A surveying instrument is levelled by three upright steel screws, each turned by a hand knob. Design the knob. Heights are from the upper end of the screw's knurl, up positive.

- The knurl is 9 mm across and runs from 0 down to -16.2 mm. The knob must stay on it for life.
- Turning takes 0.1 N m, with wet or gloved fingers.
- A brass bush with a 15 mm flange faces the knob from above, at +3 mm in the normal position. At the lower end of travel it must land on the knob, which is the stop.
- A steel plate lies below, its top at -15.4 mm, and the rim of the base casting, 12 to 17 mm from the knob's axis, reaches up to -15 mm; the knob must not rub on either.
- A screw head reaches up to -12.7 mm, and its near side is 21 mm from the knob's axis.
- Outdoors in sun and rain, -20 to 50 °C.
- 6,000 a year.

At 6,000 a year, outdoors, I mould it in ASA. A diameter of 36.5 mm brings the finger force down to 0.1 N m / 18.25 mm = 5.5 N and still clears the screw head by 3 mm. Twelve shallow flutes, 0.9 mm deep, give gloves a hold.

The body is 13.5 mm high and ends 1.9 mm above the plate and 1.5 mm above the casting's rim. It is hollow from below, with a 2.6 mm top and a rim of about 3 mm, so it cools without sinks. Coves of 1.1 mm ease the inside corners.

A 14 mm hub takes the knurl. Its bore is 0.09 mm under the knurl's size over a 3 mm band in the middle and opens slightly toward both ends, so the knob starts straight and the knurl bites where the hub is supported all round. The top is flat and flush with the knurl's end, so the bush lands on a full face after exactly 3 mm.

The part in CadQuery (millimetres):

```python
"""Foot knob. The upper end of the screw's knurl, from which the brief measures heights, lies at z = 24."""

import math
import cadquery as cq


def tan(degrees):
    return math.tan(math.radians(degrees))


DRAFT = 1  # on castings and mouldings
WALL = 2.2  # of moulded covers
COVE = WALL / 2
FOOT_KNOB_D, FOOT_KNOB_Z, KNURL_D = 36.5, (10.5, 24), 9


def flutes(radius, count, d, depth, z0, z1):
    """Finger grooves round a knob, which deepen from z0 to z1 for draft."""
    return (
        cq.Workplane("XY", origin=(0, 0, z0))
        .polarArray(radius + d / 2 - depth, 180 / count, 360, count)
        .circle(d / 2)
        .extrude(z1 - z0, taper=-1.5 * DRAFT, combine=False)
    )


low, high = FOOT_KNOB_Z
roof = high - 2.6
outer = FOOT_KNOB_D / 2
pocket = (FOOT_KNOB_D - 6.4) / 2
boss = (KNURL_D + 5) / 2
bore = KNURL_D / 2 - 0.045  # pressed on the knurl

knob = (
    cq.Workplane("XZ")
    .polyline([
        (pocket, low),
        (outer, low),
        (outer - (high - low) * tan(DRAFT), high),
        (bore + 0.037, high),
        (bore, high - 4),
        (bore, high - 7),
        (bore + 0.037, high - 11),
        (boss - 10 * tan(DRAFT), high - 11),
        (boss - (high - 1 - roof) * tan(DRAFT), roof),
        (pocket - (roof - low) * tan(DRAFT), roof),
    ])
    .close()
    .revolve(360, (0, 0, 0), (0, 1, 0))
)
knob = knob.faces(">Z").edges(cq.selectors.RadiusNthSelector(-1)).chamfer(1.5)
knob = (
    knob.edges("%CIRCLE")
    .filter(lambda e: abs(e.Center().z - roof) < 0.01)
    .fillet(COVE)
)
knob = knob.cut(flutes(FOOT_KNOB_D / 2, 12, 9, 0.9, low, high))

result = knob
```
